When an ironworker shears an angle, the stock kicks back against a hand screw. The screw's plate is bolted to bosses on the frame, and this part braces a boss against that push. In mm from the boss's axis and the frame's face.
- The boss is 50 across and 40 high, welded to the flat frame plate.
- The screw's plate, 25 thick, lies on the boss and extends about 34 from its axis on the braced side.
- Cutting force 985 kN, with the blades' forces taken 3 apart and the screw 137 in front of the cut: 21.6 kN of kick. Two of the three bosses are taken to carry it, so each gets 10.8 kN, parallel to the frame, 52.5 above it, always in the same direction.
- Indoors, with scale.
- Needed: two per machine, 600 a year.

The push tips the boss with 10.8 kN x 52.5 mm = 567 N m. On its own 50 mm foot that pulls at the rear of the weld with 567 / 0.050 = 11.3 kN. The push has only one direction, so a single rib on the far side is enough. It reaches 85 mm from the axis, the foot becomes 110 mm long, and the pull drops to 5.2 kN.

The rib is flame cut from 30 mm S235 and welded to boss and frame. At 30 mm it is narrower than the boss, which leaves room for a weld down each side. Its end is straight and meets the round boss along the middle; the welds fill the wedges beside it.

It is 38 mm high, 2 mm lower than the boss, because the screw's plate passes over its inner end. A rib level with the boss would leave no room for the flame cut, which can be about 1 mm out: a rib that stands proud would hold the plate off its boss. The welds under the plate must stay below the boss's top too. The outer upper corner is cut off.

The model, in FreeCAD:

```python
"""Boss rib. Stiffens a boss of the angle hold-down; x runs away from the boss."""

import FreeCAD as App
import Part
from FreeCAD import Vector

REAR = Vector(0, 1, 0)
BOSS_D = 50
RIB_H = 38  # 2 below the boss's top, so that the screw's plate lies on the boss alone


def along_y(corners, y0, y1):
    """Extrudes an outline in x and z."""
    points = [Vector(x, y0, z) for x, z in corners]
    face = Part.Face(Part.makePolygon(points + points[:1]))
    return face.extrude(REAR * (y1 - y0))


rib = along_y([(BOSS_D / 2, 0), (85, 0), (85, 25), (65, RIB_H), (BOSS_D / 2, RIB_H)], -15, 15)

result = rib
Part.show(result)
```
